- Holds the foot of an upright spray pole at the tail of a greenhouse cart; two per cart, 40 a year.
- The pole is a stainless tube, 18 mm outside with a 3 mm wall. It must come out for transport and must not turn or lift in use.
- Datum: the socket's foot, on the pole's axis, level with the underside of a 30 mm square steel bar that runs across the cart.
- The axis lies 15 mm behind the bar's rear face, parallel to that face, and leans 6.3° outward.
- The deck's top is 32 mm above the datum. A 6 mm rib, 34 mm high, stands on it and meets the socket from the front.
- A snagged stem can pull with 100 N, 863 mm up the pole.
- Spray and rain run down the pole.

The axis is 15 mm from the bar, so a 30 mm round just touches its face and can be welded along the line of contact. I turn the socket from S235, which welds easily, 70 mm long, so that it also reaches the rib over the deck.

The bore is 18.2 mm wide and 60 mm deep. At its mouth the snag makes 100 N x 793 mm = 79 N·m, which the bore takes as a pair of forces of about 2 kN, some 40 mm apart. The wall is 5.9 mm, enough for an M6 thread about one diameter long. A set screw there, 13 mm below the mouth on the outward side, keeps the pole from turning and lifting and lets it out with one key.

The pole stands on a 10 mm floor. A 10 mm hole through this floor drains whatever runs down, and the mouth has a lead-in for the tube.

The model, in build123d:

```python
"""Boom socket."""

from build123d import *

LEAD_IN = 0.5
TUBE = 30
SOCKET_L, SOCKET_FLOOR, SOCKET_SCREW = 70, 10, 57
LOWER_D = 18
UP = (Align.CENTER, Align.CENTER, Align.MIN)
CUT = Mode.SUBTRACT


def rounds(d, z0, z1, spots=((0, 0),), plane=Plane.XY, mode=Mode.ADD):
    with Locations(*[plane.location * Pos(x, y, min(z0, z1)) for x, y in spots]):
        Cylinder(d / 2, abs(z1 - z0), align=UP, mode=mode)


def holes(d, spots=((0, 0),), plane=Plane.XY, z0=-1, z1=20):
    rounds(d, z0, z1, spots, plane, CUT)


def section(*points):
    """Half a turned section through (diameter, z) points, to be revolved about z."""
    with BuildSketch(Plane.XZ, mode=Mode.PRIVATE) as half:
        Polygon(*[(d / 2, z) for d, z in points], align=None)
    return half.sketch


def stepped(steps, inside=False, start=0):
    """The (diameter, z) line of a shaft or bore of (diameter, end) steps; each edge that stands out gets its lead-in, a slight step a ramp."""
    way, line = -1 if inside else 1, []
    for k, (d, end) in enumerate(steps):
        begin = steps[k - 1][1] if k else start
        before, after = (way * (d - steps[n][0]) if 0 <= n < len(steps) else 9 for n in (k - 1, k + 1))
        line += [(d - 2 * way * LEAD_IN, begin), (d, begin + LEAD_IN)] if before > 2 * LEAD_IN else [(d, begin + (before > 0))]
        line += [(d, end - LEAD_IN), (d - 2 * way * LEAD_IN, end)] if after > 2 * LEAD_IN else [(d, end - (after > 0))]
    return line


def turned(outside, inside=None):
    return section(*outside, *(inside[::-1] if inside else [(0, outside[-1][1]), (0, outside[0][1])]))


SOCKET_BORE, SOCKET_DRAIN = LOWER_D + 0.2, 10
SOCKET_OUT, SOCKET_IN = stepped([(TUBE, SOCKET_L)]), [(SOCKET_DRAIN, 0), (SOCKET_DRAIN, SOCKET_FLOOR), *stepped([(SOCKET_BORE, SOCKET_L)], True, SOCKET_FLOOR - LEAD_IN)[1:]]

with BuildPart() as socket:
    revolve(turned(SOCKET_OUT, SOCKET_IN), Axis.Z)
    holes(6, [(0, SOCKET_SCREW)], Plane.YZ, 0, TUBE)

result = socket.part
```
